- Carries a robot's camera head and hides the four leads that rise to it.
- Heights are from the frame plate it stands on; all positions from its centre.
- Frame plate: 6 mm thick, four 9 mm holes on a 66 mm square, and a 56 mm hole for the leads.
- The head's cap sits on top, at 335 mm. Its spigot reaches 40 mm down inside. It is 83.6 mm across, with corners cut off on lines from (12, 41.8) to (41.8, 12). M5 screws enter it from left and right at 305 mm.
- Cable rings with M4 threads hang inside on the left and right walls, at 207 mm.
- Four plugs, together 51 mm across, must pass through.
- Load: someone leans on the head with 200 N, 450 mm up. The picture should not visibly shake.
- Outdoors; 100 a year.

The spigot's cut corners leave room inside the column, and that is where I put the screw ports. The section is 90 mm square with R15 corners and 3 mm walls. Each corner is filled out into a block with a 6.8 mm hole on the 66 mm square. That is the core size for M8, so the saw-cut end only needs tapping, 20 mm deep, and no foot plate has to be welded on.

An extrusion gives all this along the full length. Between the blocks 50 mm stays open on each wall, and the plugs pass down the middle.

Leaning on the head makes 200 N × 0.45 m = 90 Nm, or about 680 N on each of two bolts. Counting the walls alone, I is about 1.17 million mm⁴, and the column's own bending moves the head less than 0.1 mm.

Cross holes are 5.5 mm for the cap's screws and 4.5 mm for the cable rings. A shallow groove runs down two sides. It is powder-coated.

The part in CadQuery (millimetres):

```python
"""Column. z is measured from the floor: the top of the frame plate, where the brief's heights start, is at z = 465."""

import cadquery as cq

CLEAR = {3: 3.4, 4: 4.5, 5: 5.5, 6: 6.6, 8: 9}

PLATE = 6
TOP_LOW = 459
TOP_TOP = TOP_LOW + PLATE
COLUMN = 90
COLUMN_R = 15
COLUMN_WALL = 3
COLUMN_TOP = 800
SEAM_X = -8
COLUMN_BOLTS = [(x, y) for x in (-33, 33) for y in (-33, 33)]
COLUMN_SCREW_Z, CLIP_Z = 770, 672


def level(z):
    return cq.Workplane("XY", origin=(0, 0, z))


def column_bore(z, height):
    """The room in the column's profile, between its four screw ports."""
    side = COLUMN - 2 * COLUMN_WALL
    ports = level(z).rarray(80, 80, 2, 2).rect(30, 30).extrude(height).edges("|Z").fillet(8)
    return level(z).rect(side, side).extrude(height).cut(ports)


def column_screws(z, d):
    """A hole through both side walls."""
    return cq.Workplane("XZ", origin=(0, 0, z)).circle(d / 2).extrude(COLUMN, both=True)


def make_column():
    height = COLUMN_TOP - TOP_TOP
    # the seam line down each side
    seams = (
        level(TOP_TOP)
        .pushPoints([(SEAM_X, -COLUMN / 2), (SEAM_X, COLUMN / 2)])
        .rect(1.5, 1.6)
        .extrude(height)
    )
    return (
        level(TOP_TOP)
        .rect(COLUMN, COLUMN)
        .extrude(height)
        .edges("|Z")
        .fillet(COLUMN_R)
        .cut(column_bore(TOP_TOP, height))
        .cut(seams)
        .cut(level(TOP_TOP).pushPoints(COLUMN_BOLTS).circle(3.4).extrude(height))
        .cut(level(TOP_TOP).pushPoints(COLUMN_BOLTS).circle(8 / 2).extrude(20))
        .cut(column_screws(COLUMN_SCREW_Z, CLEAR[5]))
        .cut(column_screws(CLIP_Z, CLEAR[4]))
    )


result = make_column()
```
